Chassis-side end cover of a hub motor wheel. It turns with the wheel round a fixed 17 shaft. Heights are from the wheel's middle.

- Rim: face at 25, bore 112, six M4 x 12 cap screws on a 120 circle, 8 deep in the rim. The rotor ring fills the bore up to 16.
- Tyre: its lip stands round the cover from 25 to 30, 139.6 inside.
- Bearing: 35 outside, 25 to 35. Its outer ring must be held both ways. A circlip on the shaft, 24 across, holds the inner ring from 35 to 36.
- Shaft seal: 30 outside, 6 wide, outboard of the bearing.
- O-ring: 108 x 2, against the rim's bore.
- Inside: a fixed board and its wiring reach up to 26.6 between radius 32 and 51; the board's two ears reach in to radius 22.1, with screw heads up to 24.3; loose cores rise outside a diameter of 46.
- The chassis begins at 55.
- Bearing load: 870 N radially, 200 N along the shaft.
- Outdoors, hosed down; 1,000 a year.

One setup should cut the spigot and the bearing seat true to each other, and 1,000 a year is few for a die. So the cover is turned from 6061 bar, milled and anodised.

The bearing seat is 34.98, a press fit, since the outer ring turns under its load. Warming by 50 K frees a press of 0.02, so the ring goes in with retaining compound. A shoulder at 35 and a circlip groove at its inner end hold the ring both ways. The hub round it is 42 across, inside the loose cores and 1.1 clear of the board's ears.

A boss, 41 across, rises to 49.5 and takes the seal in a 30 bore, 5.5 short of the chassis. The spigot is 111.95, with an O-ring groove 1.6 deep that squeezes the cord by a fifth.

The floor is 3 thick. Six ribs, 3 wide, run from the hub toward the screws and start at 30, which keeps them 3.4 above the wiring. Counterbores sink the screw heads and leave 4 mm under them. Four shallow turned rings mark the flat.

The part in CadQuery (millimetres):

```python
"""Shaft cover. Its bearing is the fixed one: a shoulder and a circlip take side thrust both ways."""

import math
import cadquery as cq

TYRE_HALF = 30
RIM_HALF = 25
WIDE_BORE = 112
COVER_R, FLAT_R, COVER_Z = 69.5, 54, 39.5
SCREWS = 6
SCREW_R = 60
SCREW_HOLE = 4.5
COUNTERBORE = 8
SCREW_SEAT = 29
BOSS_D = 41
BOSS_Z = 49.5
BOSS_BLEND = 2
SEAL_D = 30
SEAL_Z = 37
RIPPLES, RIPPLE_PITCH, RIPPLE_DEPTH, RIPPLE_FLANK = 4, 5, 0.15, 0.5
EDGE, LEAD_IN = 0.3, 0.5
SPIGOT_Z, SPIGOT_PLAY, SPIGOT_WALL, SPIGOT_LEAD = 18, 0.05, 3.5, 1
GROOVE_Z = 20
GROOVE_W = 2.5
GROOVE_DEPTH = 1.6
FIXED_HUB_D = 42
FIXED_HUB_Z = 22
RELIEF_D = 28
BORE_CLIP_D = 37
BORE_CLIP_W = 1.6
RIB_Z, RIB_W, RIB_R, FLOOR_Z, FLOOR_CORNER, WALL_STEP = 30, 3, 49, 36.5, 5.5, 0.5
BEARING_D = 35
BEARING_W = 10
BEARING_Z = 25
BEARING_PRESS = 0.02


def ring(inner, outer, z, height):
    return cq.Workplane("XY", origin=(0, 0, z)).circle(outer).circle(inner).extrude(height)


def bays(inner, outer, count, rib, corner):
    """The openings between radial ribs; one rib lies on +x."""
    height = FLOOR_Z - RIB_Z
    ribs = (
        cq.Workplane("XY", origin=(0, 0, RIB_Z))
        .polarArray((inner + outer) / 2, 0, 360, count)
        .rect(outer - inner + 2, rib)
        .extrude(height)
    )
    return ring(inner, outer, RIB_Z, height).cut(ribs).edges("|Z").fillet(corner)


def spigot_outline(bore):
    """A cover from its spigot's end to the foot of its bevel, without the O-ring groove."""
    r = (bore - SPIGOT_PLAY) / 2
    return [(r - LEAD_IN, SPIGOT_Z), (r, SPIGOT_Z + SPIGOT_LEAD), (r, RIM_HALF), (COVER_R - EDGE, RIM_HALF), (COVER_R, RIM_HALF + EDGE), (COVER_R, TYRE_HALF)]


def cover_bore(bore, hub_z):
    """A cover's turned inside, from the spigot's end to the bearing's shoulder."""
    wall, seat, shoulder = bore / 2 - SPIGOT_WALL, (BEARING_D - BEARING_PRESS) / 2, BEARING_Z + BEARING_W
    return [(wall + EDGE, SPIGOT_Z), (wall, SPIGOT_Z + EDGE), (wall, hub_z), (seat + LEAD_IN, hub_z), (seat, hub_z + LEAD_IN), (seat, shoulder), (RELIEF_D / 2, shoulder)]


def cover_body(bore, hub_d, hub_z, middle, blends):
    """The cover without its circlip groove: bevel, spigot, bearing hub, six ribs and six counterbores."""
    section = [*cover_bore(bore, hub_z)[::-1], *spigot_outline(bore), (FLAT_R, COVER_Z), *middle]
    return (
        cq.Workplane("XZ")
        .polyline(section)
        .close()
        .revolve(360, (0, 0, 0), (0, 1, 0))
        .edges("%CIRCLE")
        .filter(lambda e: any(math.dist((e.radius(), e.Center().z), p) < 0.01 for p in blends))
        .fillet(BOSS_BLEND)
        .cut(ring(bore / 2 - GROOVE_DEPTH, bore / 2, GROOVE_Z, GROOVE_W))
        .cut(ring(hub_d / 2, bore / 2 - SPIGOT_WALL - WALL_STEP, hub_z, RIB_Z - hub_z))
        .cut(bays(hub_d / 2, RIB_R, SCREWS, RIB_W, FLOOR_CORNER))
        .copyWorkplane(cq.Workplane("XY", origin=(0, 0, COVER_Z)))
        .polarArray(SCREW_R, 0, 360, SCREWS)
        .cboreHole(SCREW_HOLE, COUNTERBORE, COVER_Z - SCREW_SEAT, COVER_Z - RIM_HALF)
    )


def ripples():
    """The shallow turned rings in the shaft cover's flat, from the inside out."""
    crests = [FLAT_R - k * RIPPLE_PITCH for k in range(RIPPLES, 0, -1)]
    return [p for r in crests for p in ((r, COVER_Z), (r + RIPPLE_FLANK, COVER_Z - RIPPLE_DEPTH))]


def seal_bore():
    return [(SEAL_D / 2 + EDGE, BOSS_Z), (SEAL_D / 2, BOSS_Z - 2 * LEAD_IN), (SEAL_D / 2, SEAL_Z), (RELIEF_D / 2, SEAL_Z)]


foot = (BOSS_D / 2, COVER_Z)
body = cover_body(WIDE_BORE, FIXED_HUB_D, FIXED_HUB_Z, [*ripples()[::-1], foot, (BOSS_D / 2, BOSS_Z - EDGE), (BOSS_D / 2 - EDGE, BOSS_Z), *seal_bore()], [foot])
clip_groove = cq.Workplane("XY", origin=(0, 0, BEARING_Z - BORE_CLIP_W)).circle(BORE_CLIP_D / 2).extrude(BORE_CLIP_W)

result = body.cut(clip_groove)
```
